A drone's obstacle sensor has a single infrared receiver, which looks straight up from inside a housing. Your part must gather level echoes from every side and send them down to it.

Take the outer face of the housing's roof as z = 0.
- A 4.1 mm hole passes through the roof, which is 1.1 mm thick.
- The receiver's top is at z = -4.0, on the hole's axis, inside a tube of 6.2 mm bore. It must not be touched.
- A rim round the roof stands at z = 0.5 and hides whatever is lower.
- Nothing may rise above z = 3.

The part should look black. It sees daylight, dust and 0 to 40 °C, and no load beyond handling. 100,000 a year.

Light from all round must turn through 90°, which a cone does for every direction at once. I make the part of infrared-clear black polycarbonate in a polished injection mould, with a conical pit in its top.

At 45° the pit's wall reflects totally: the critical angle of polycarbonate is asin(1/1.57) = 40°. No mirror coating is needed. The pit is 4.0 mm wide at the top, 0.2 mm at the bottom and 1.9 mm deep. The head is 2 mm high, so 1.5 mm looks out over the rim.

The head is about 5 mm across and seats on the roof round the 4.1 mm hole. The shank, 3.9 to 4.0 mm in diameter with its draft, leaves room for cement and guides the light down. It is 3.7 mm long and stops 0.3 mm above the receiver. A 0.2 mm radius softens the top edge.

CAD program (CadQuery, mm):

```python
"""Turret prism. Echoes from all round enter its side; the polished 45 degree pit reflects them totally, down its shank to the receiver."""

import math
import cadquery as cq

DRAFT = 1.0
CORE_DRAFT = 0.6
TURRET_TOP = 69.1
TURRET_PANEL_SINK = 0.5
LENS_Z = 64.8
PRISM_D, PRISM_H = 5, 2  # the top boss looks out over the panel's rim
PRISM_SHANK_D, PRISM_GAP = 4, 0.3  # over the receiver
EMITTER_AXIS = 1
SENSOR_H = 0.8
TURRET_BOARD_TOP = LENS_Z - EMITTER_AXIS
PRISM_Z = TURRET_TOP - TURRET_PANEL_SINK


def pin(root, tip, d, slope=CORE_DRAFT):
    """A boss or a core pin: d at its tip, wider at its root by the draft."""
    length = abs(tip - root)
    root_r = d / 2 + length * math.tan(math.radians(slope))
    direction = cq.Vector(0, 0, math.copysign(1, tip - root))
    return cq.Workplane(obj=cq.Solid.makeCone(root_r, d / 2, length, cq.Vector(0, 0, root), direction))


length = PRISM_Z - TURRET_BOARD_TOP - SENSOR_H - PRISM_GAP
guide = (
    pin(0, PRISM_H, PRISM_D - 0.1, DRAFT)
    .edges(">Z")
    .fillet(0.2)
    .union(pin(0, -length, PRISM_SHANK_D - 0.08))
    .cut(pin(PRISM_H, 0.1, 0.2, 45))
)

result = guide
```
